Two seat pads, one behind each thigh, are joined by a link that sets their spacing. The middle of the link has to give when the wearer walks.

- Joins two 12 mm metal spigots on one axis. Each enters 9 mm, and their tips are 40 mm apart.
- A 2.5 mm pin, 22 mm long, crosses each spigot 24.4 mm from the middle.
- The pads' housings begin 29.5 mm from the middle on each side.
- In a stride the two spigots move up to 112 mm apart across the axis and stay roughly parallel. They also tilt by up to 30° as the legs part. The wearer should hardly feel either.
- Pushed together, it must keep the spacing to within about 2 mm.
- It is held in the fist while the width is set.
- Outdoor use, sweat and washing; 20,000 a year.

Only 40 mm lies free between the spigots' tips, yet they must part by 112 mm. A closed tube would stretch to almost three times its length, so I make the middle a coil.

The body is TPU, 23 mm across, 58 long, with an 11.6 mm bore. A slit goes right through its wall, 6.5 turns at 7.5 mm pitch. That leaves a solid hub at each end and 5.5 free turns: 5.5 × π × 17.3 = 299 mm of strand. Each end of the slit runs into a pin's hole, so it does not tear on.

The slit is moulded by blades in both halves. It is 0.3 mm wide where they meet and widens outward by 3° a side. It climbs only in a 9 mm band above and below the bore, so the blades draw straight out. Pushed together, the turns close after about 2 mm.

A rounded rib winds round the outside, 1.6 mm proud, for grip.

The part in CadQuery (millimetres):

```python
"""Link sleeve."""

from math import radians, tan
import cadquery as cq

DRAFT = 0.6
SLEEVE_D, SLEEVE_L, COIL_PITCH, COIL_H, COIL_R = 23, 58, 15, 1.6, 2.6
SLEEVE_BORE = 11.6
SLIT_TURNS, SLIT_PITCH, SLIT_W = 6.5, 7.5, 0.3  # a slit right through the wall makes the sleeve a close-wound coil spring
SLIT_RAMP, SLIT_R, SLIT_DRAFT = 9, 5, 3  # it climbs only above and below the bore, so that the mould's blades draw straight out
SLEEVE_PIN_D = 2.5
SLEEVE_PIN_X = SLIT_TURNS * SLIT_PITCH / 2


def slope(length, angle=DRAFT):
    return length * tan(radians(angle))


def slit_outline(line):
    """A slit's face along a line of points (y, z), rounded at every bend."""
    half = SLIT_W / 2
    corners = [(y, z - half) for y, z in line] + [(y, z + half) for y, z in line[::-1]]
    (start, _), (stop, _) = line[0], line[-1]
    bends = cq.selectors.BoxSelector((start + 1, -SLIT_PITCH, -1), (stop - 1, SLIT_PITCH, 1))
    return cq.Sketch().polygon([*corners, corners[0]]).vertices(bends).fillet(SLIT_R).reset()


def sleeve_slit():
    """One side's half turns, level and narrowest where they meet the other's. The slit ends in a pin's hole, which keeps it from tearing."""
    far, ramp, rise = SLEEVE_D, SLIT_RAMP / 2, SLIT_PITCH / 4
    half_turn = [(-far, -rise), (-ramp, -rise), (ramp, rise), (far, rise)]
    quarter_turn = [(0, 0), *half_turn[2:]]
    whole, first = slit_outline(half_turn), slit_outline(quarter_turn)
    turns = [first.moved(cq.Location((0, -SLEEVE_PIN_X, 0)))]
    for k in range(int(SLIT_TURNS)):
        turns.append(whole.moved(cq.Location((0, (k + 1) * SLIT_PITCH - SLEEVE_PIN_X, 0))))
    pins = (
        cq.Workplane("YZ")
        .pushPoints([(0, -SLEEVE_PIN_X), (0, SLEEVE_PIN_X)])
        .circle(SLEEVE_PIN_D / 2 - slope(SLEEVE_BORE / 2))
        .extrude(far, taper=-DRAFT)
    )
    return cq.Workplane("YZ").placeSketch(*turns).extrude(far, taper=-SLIT_DRAFT).union(pins)


def make_link_sleeve():
    """Along z, with one rounded rib that winds round it. Between its hubs it is a coil, which draws out as the thighs pass each other."""
    r, turns = SLEEVE_D / 2, (SLEEVE_L + 2 * COIL_R + 6) / COIL_PITCH
    slit = sleeve_slit()
    path = cq.Wire.makeHelix(
        COIL_PITCH, turns * COIL_PITCH, r + COIL_H - COIL_R, center=cq.Vector(0, 0, -turns * COIL_PITCH / 2)
    )
    rib = (
        cq.Workplane(cq.Plane(origin=path.startPoint(), normal=path.tangentAt(0)))
        .circle(COIL_R)
        .sweep(path, isFrenet=True)
        .rotate((0, 0, 0), (0, 0, 1), -180 * turns + 90)
    )
    big, end = r + COIL_H + 1, SLEEVE_L / 2
    envelope = (
        cq.Workplane("XZ")
        .polyline([(0, -end), (r - 1, -end), (big, -end + 4), (big, end - 4), (r - 1, end), (0, end)])
        .close()
        .revolve(360, (0, 0, 0), (0, 1, 0))
        .rotate((0, 0, 0), (0, 0, 1), 71)
    )
    slits = cq.Workplane().add(slit).add(slit.rotate((0, 0, 0), (0, 1, 0), 180))
    return (
        cq.Workplane()
        .cylinder(SLEEVE_L + 20, r)
        .rotate((0, 0, 0), (0, 0, 1), 37)
        .union(rib)
        .intersect(envelope)
        .cut(cq.Workplane().cylinder(SLEEVE_L, SLEEVE_BORE / 2))
        .cut(slits)
    )


result = make_link_sleeve()
```
